The sheet-metal box on top of a hanging robot needs an upright in each corner to tie base plate, walls and lid together. One design should serve all four corners.

Datum: centre of the post's foot, on the plate.
- An M4 screw comes up through the plate on the axis and reaches 10 mm in.
- The lid's underside lies at 188.5 mm; its M4 screw comes down on the axis and reaches 8.5 mm in.
- The screwed walls' inner faces lie 6 mm from the axis. Their M3 screws come in at 70 and 144.5 mm from one direction, and at 48, 59, 154.5 and 164.5 mm square to it. A corner may use any of these, from either side.
- The box's inside corner radius is 1.5 mm.
- It carries only the box and light cable pulls, indoors and dry.
- The box holds 200 V wiring. Its painted sheets are masked where they are screwed to the posts, and are earthed to the plate through them.
- 1,200 a year.

The post only has to hold screws in the right places and join the sheets to earth, so I saw it from 12 mm square 6061-T6 bar, 188.5 mm long. Half of 12 mm puts its sides on the wall faces, 6 mm from the axis. The 2 mm corner radius clears the box's 1.5 mm inside bend. Stock bar has sharper edges than that, so the four long edges are milled to the radius.

Each end has an M4 thread 12 mm deep, longer than either screw reaches. The six M3 holes go right through, so a screw can enter from either side and the same post fits every corner. The two directions are at different heights and never cross. The nearest cross hole also stays clear of the end threads: the top drilling ends about 175 mm up, and the highest M3 hole is at 164.5 mm.

At 1,200 a year a drilling jig for ends and sides pays. Aluminium needs no coating in a dry box, and here it must have none: paint or anodising would insulate the sheets from earth. The base plate is painted too, so it must be masked under each post's foot.

The part in CadQuery (millimetres):

```python
"""Corner post."""

import cadquery as cq

PITCH = {3: 0.5, 4: 0.7, 5: 0.8, 6: 1, 8: 1, 12: 1, 20: 1.5}


def tap_drill_depth(d, depth):
    return depth + 2 * PITCH[d]


BOX_H = 190
SHEET = 1.5
POST_H = BOX_H - SHEET
POST, POST_R, POST_THREAD = 12, 2, 12
POST_WALL_ZS, POST_SHELL_ZS, POST_RETURN_ZS = (48, POST_H - 24), (70, POST_H - 44), (59, POST_H - 34)  # all above the robot's overhead frame, whose 40 mm high members lie on the plate beside the box


def tap(part, face, d, depth):
    """Cuts a blind tapped hole, with its tap drill below the thread, into the middle of an end face."""
    return (
        part.faces(face)
        .workplane(origin=(0, 0, 0))
        .cboreHole(d - PITCH[d], d, depth, tap_drill_depth(d, depth))
    )


part = (
    cq.Workplane("XY")
    .box(POST, POST, POST_H, centered=(True, True, False))
    .edges("|Z")
    .fillet(POST_R)
)
part = tap(part, "<Z", 4, POST_THREAD)
part = tap(part, ">Z", 4, POST_THREAD)

wall_holes = (
    cq.Workplane("XZ")
    .pushPoints([(0, z) for z in POST_WALL_ZS + POST_RETURN_ZS])
    .circle(3 / 2)
    .extrude(POST, both=True)
)
shell_holes = (
    cq.Workplane("YZ")
    .pushPoints([(0, z) for z in POST_SHELL_ZS])
    .circle(3 / 2)
    .extrude(POST, both=True)
)

result = part.cut(wall_holes).cut(shell_holes)
```
